We need a lid for the video transmitter's bay on a vehicle mast. The bay's rim is 52 mm wide and 59 mm high, with a pilot hole for a 2.9 mm screw 3.5 mm in from each corner. A 25 mm square fan sits on the transmitter and stands 7.5 mm out of the rim; its centre is 28 mm from the rim's rear edge and 26 mm above the lower one. It draws air in through the lid, and the air leaves elsewhere by an opening of 176 mm². The lid faces sideways, in rain and spray, and 150 are made a year without any mould.

The fan stands proud of the rim, so a flat lid won't close. I make a 3 mm plate of 52 × 59 mm with a raised hood, sintered in PA12, which needs no tool.

The hood is 42 × 51 mm with chamfered corners and 2 mm walls. Inside it is 11 mm deep from the rim, which leaves 3.5 mm between fan and roof, so air can spread from the openings to the blades. It also stays clear of the four 3.4 mm screw holes in the corners.

Six openings lie in a ring round the fan's axis, between 10 and 15 mm radius. Together they have about 230 mm², more than the outlet's 176, so the inlet isn't the throttle. The middle stays closed in front of the fan's hub, where an opening would admit spray and little air. The openings do let some water in, so the bay behind has to drain.

The hood alone wouldn't part the fan's inlet from the bay. Under the roof, the gap round the fan's edge has 4 × 25 × 3.5 = 350 mm², twice the outlet, so much of the warm air would go round again instead of leaving. So I have a frame of closed-cell foam glued into the hood, 2 to 7 mm out from the rim: 38 × 47 mm outside, with corners cut like the hood's and a 24 mm square hole that grips the fan. The foam also keeps water in the hood from running into the bay, so the hood's lower wall has a drain slot of 10 × 3 mm, its middle 9 mm out from the rim. The slot thus begins 0.5 mm beyond the foam.

The model, in CadQuery:

```python
"""Head cover. Lies in the xy plane; the fan's hood rises along z."""

import math
import cadquery as cq

M3_HOLE = 3.4
PRINT_WALL = 2
HEAD_W = 52
HEAD_H = 59
HEAD_COVER_T = 3
HEAD_SCREW_IN = 3.5
HEAD_SCREWS = [(-HEAD_W / 2 + a * (HEAD_W / 2 - HEAD_SCREW_IN), HEAD_H / 2 + b * (HEAD_H / 2 - HEAD_SCREW_IN)) for a in (-1, 1) for b in (-1, 1)]
FAN_AT, FAN_VENTS, FAN_VENT_R, FAN_VENT_ANGLE, FAN_HOOD = (-28, 26), 6, (10, 15), 36, (42, 51, 10)
HOOD_DRAIN, HOOD_DRAIN_Z = (10, 3), 9  # beyond the foam frame, which is glued in round the fan from z = 2 to 7


def tan(degrees):
    return math.tan(math.radians(degrees))


w, h, rise = FAN_HOOD


def hood(inset):
    return (
        cq.Workplane("XY", origin=(FAN_AT[0] + 1, HEAD_H / 2, 0))
        .rect(w - 2 * inset, h - 2 * inset)
        .extrude(HEAD_COVER_T + rise - inset)
        .edges("|Z")
        .chamfer(6.5 - 0.6 * inset)
    )


cover = (
    cq.Workplane("XY", origin=(-HEAD_W / 2, HEAD_H / 2, 0))
    .rect(HEAD_W, HEAD_H)
    .extrude(HEAD_COVER_T)
    .edges("|Z")
    .fillet(1.5)
)
screws = cq.Workplane("XY").pushPoints(HEAD_SCREWS).circle(M3_HOLE / 2).extrude(HEAD_COVER_T)
cover = cover.cut(screws).union(hood(0)).cut(hood(PRINT_WALL))

vent = (
    cq.Workplane("XY")
    .polyline([(r, s * r * tan(FAN_VENT_ANGLE / 2)) for s in (-1, 1) for r in FAN_VENT_R[::-s]])
    .close()
    .extrude(rise)
    .edges("|Z")
    .fillet(1.5)
)
for i in range(FAN_VENTS):
    turned = vent.rotate((0, 0, 0), (0, 0, 1), 30 + i * 360 / FAN_VENTS)
    cover = cover.cut(turned.translate((FAN_AT[0], FAN_AT[1], rise)))

# drain in the hood's lower wall
drain = cq.Workplane("XY", origin=(FAN_AT[0], (HEAD_H - h) / 2, HOOD_DRAIN_Z)).box(HOOD_DRAIN[0], 3 * PRINT_WALL, HOOD_DRAIN[1])

result = cover.cut(drain)
```
